Plant water enters and leaves a vacuum pump through two hoses, and each hose fitting screws into one of these parts by an Rc1/4 thread. The part sits on a flat brass face 14 mm wide, which has a recess 10.1 mm across and 3.5 mm deep with a 5.5 mm waterway in its floor. The hose may be pulled with 50 N in any direction at the thread's mouth, the fitter must be able to hold the part still while tightening, the water comes at 2 l/min, up to 25 °C and 3 bar, and the yearly need is 800.

Tightening a taper thread takes real torque, and without a grip on this part all of it would pass into the joint behind. The body is therefore a 19 mm hexagon. Turned from hexagon bar, it has its flats from the start, and brass C360 cuts a clean thread.

The Rc1/4 thread is 13.16 mm across at the mouth, tapers 1:16 and is 11 mm long. The bore goes 16 mm deep, so the tap has 5 mm to run out. Behind the mouth's chamfer, at the flats, (19 − 13.16)/2 = 2.9 mm of wall holds the taper's wedging.

A 10 mm spigot, 3.5 mm long, enters the recess with 0.05 mm all round for silver braze. Its 5.5 mm bore matches the waterway. The tug acts 24 mm from the spigot's root: 50 × 24 = 1,200 N·mm on a section modulus of 89 mm³ gives 13 MPa.

The part in build123d (millimetres):

```python
"""Water socket."""

from build123d import *

CROSS_BORE = 5.5
SOCKET_AF, SOCKET_L, SOCKET_SPIGOT, SOCKET_LAP = 19, 24, 10, 3.5
PT_D = 13.16
PT_L = 11
PT_BORE_L = 16
PT_CORE = 11.85
PT_MOUTH = 14.5
PT_TAPER = 1 / 16
SOCKET = [(0, -SOCKET_LAP), (SOCKET_SPIGOT / 2, -SOCKET_LAP), (SOCKET_SPIGOT / 2, 0), (SOCKET_AF / 2 - 0.5, 0),
          (SOCKET_AF / 2 + 2, 1.5), (SOCKET_AF / 2 + 2, SOCKET_L - 1.5), (SOCKET_AF / 2 - 0.5, SOCKET_L),
          (PT_CORE / 2, SOCKET_L, (PT_MOUTH - PT_CORE) / 2), ((PT_CORE - PT_TAPER * PT_BORE_L) / 2, SOCKET_L - PT_BORE_L),
          (0, SOCKET_L - PT_BORE_L)]


def corners(profile):
    """A half section's points, with its chamfers cut."""
    points = []
    for before, (r, z, *edge), after in zip(profile[-1:] + profile, profile, profile[1:] + profile[:1]):
        here = Vector(r, z)
        points += [here + (Vector(p[:2]) - here).normalized() * edge[0] for p in (before, after)] if any(edge) else [here]
    return [(p.X, p.Y) for p in points]


def section(profile, *grooves):
    with BuildSketch(Plane.XZ) as half:
        Polygon(*corners(profile), align=None)
        for groove in grooves:
            with Locations((groove.r, groove.z0)):
                Rectangle(5, groove.z1 - groove.z0, align=Align.MIN, mode=Mode.SUBTRACT)
    return half.sketch


DOWN = (Align.CENTER, Align.CENTER, Align.MAX)


def hexagon(af, z0, z1):
    with BuildPart() as part:
        with BuildSketch(Plane.XY.offset(z0)):
            RegularPolygon(af / 2, 6, major_radius=False)
        extrude(amount=z1 - z0)
    return part.part


with BuildPart() as part:
    revolve(section(SOCKET))
    add(hexagon(SOCKET_AF, -SOCKET_LAP, SOCKET_L), mode=Mode.INTERSECT)
    Hole(CROSS_BORE / 2)
    with Locations((0, 0, SOCKET_L)):
        Cone((PT_D - PT_TAPER * PT_L) / 2, PT_D / 2, PT_L, align=DOWN, mode=Mode.SUBTRACT)

result = part.part
```
